An automated guided vehicle has an open bay at the front, where two swivelling casters stand. This part closes the bay from below and holds the hoops that keep feet away from the wheels. Sizes count from the point midway between the casters, x forward.

- Hoops: 296 mm outside diameter, 2 mm thick, at y = ±205, reaching from 12 to 45 mm above the floor. They are joined to this part all round.
- Bay: side plates at y = ±364, a cross wall at x = -262, open as far as x = 167.
- Nothing but the hoops and the strap may hang lower than 25 mm above the floor.
- An earthing strap hangs from an M6 screw on the centre line behind the casters, and needs a thread and bare metal.
- Load: a shoe or kerb knocking a hoop, taken as 500 N.
- 40 a year, in a solvent area indoors.

The part is a flat closing plate with two large holes, so I laser-cut it from 4 mm S355 and weld it in with the chassis. It fills the bay, 429 by 728 mm. The holes are 296 mm, the size of the hoops, which locates these for welding.

That leaves a web of 114 mm between the holes but only 11 mm outside each and 19 mm in front. The outer strips lie right beside the side plates, and the weld there backs them up.

For the strap, four millimetres would give an M6 screw only four turns of thread. I drill an 8.7 mm hole for a clinch nut instead, on the centre line 180 mm behind the casters, where the plate is whole. The nut alone doesn't give the strap its bare metal, since the plate is painted with the chassis. So I have the nut's thread plugged and a patch 20 mm across round the hole, on the underside, masked before painting. The strap is 24 mm wide and covers the patch, which leaves no bare steel open to rust.

CAD program (FreeCAD, mm):

```python
"""Floor plate. About the middle between the front casters; +x is forward, and z = 0 is the underside, 35 mm above the floor."""

import FreeCAD as App
import Part
from FreeCAD import Vector

HALF_W = 370
LEDGE_X = 677
PLATE_T = 6
INNER_W = HALF_W - PLATE_T
BAY_X = 240  # to the rear face of the cross wall; like LEDGE_X, CASTER_X and STRAP_X, it counts forward from the vehicle's middle
CROSS_T, FLOOR_T = 8, 4
CASTER_X, CASTER_Y = 510, 205
GUARD_D = 296
STRAP_X = 330
CLINCH = {5: 6.4, 6: 8.7}  # holes for clinch nuts


floor = Part.makeBox(
    LEDGE_X - BAY_X - CROSS_T,
    2 * INNER_W,
    FLOOR_T,
    Vector(BAY_X + CROSS_T - CASTER_X, -INNER_W, 0),
)
for y in (CASTER_Y, -CASTER_Y):
    floor = floor.cut(Part.makeCylinder(GUARD_D / 2, FLOOR_T + 2, Vector(0, y, -1)))

# earth point; before painting, plug the nut's thread and mask 20 mm across on the underside
floor = floor.cut(Part.makeCylinder(CLINCH[6] / 2, FLOOR_T + 2, Vector(STRAP_X - CASTER_X, 0, -1)))

result = floor
Part.show(result)
```
